Each drive adapter needs an identity mark that can be read when its drive is out. It goes on the top of a flat circuit board, in a free field 8 mm square, bounded by two routed board edges. The mark must hold a square code of 5 mm with a clear margin of at least 0.5 mm all round. A fitted drive lies 2.5 mm above the board, and parts on its underside hang down up to 1.5 mm, so the mark must stay well below them. It sees warm, dry server air and an occasional fingertip, but no load. We build 20,000 adapters a year, with one mark on each.

A 5 mm code with its margins needs 6 mm, and the field gives 8. A 7 mm square leaves 1 mm round the code and 0.5 mm to the field's limits for placing by hand. I use white self-adhesive polyester, which stays flat in warm air, and die-cut it. At 0.1 mm thick it takes almost nothing from the 1 mm left under the drive's parts. The corners have a radius of 0.8 mm, because a fingertip lifts a sharp corner first.

CAD program (FreeCAD, mm):

```python
"""Label."""

import FreeCAD as App
import Part
from FreeCAD import Vector

LABEL = 7
LABEL_R = 0.8
LABEL_T = 0.1

label = Part.makeBox(LABEL, LABEL, LABEL_T, Vector(-LABEL / 2, -LABEL / 2, 0))
upright = [
    e for e in label.Edges
    if abs(e.Vertexes[0].Z - e.Vertexes[1].Z) > LABEL_T / 2
]
result = label.makeFillet(LABEL_R, upright)

Part.show(result)
```
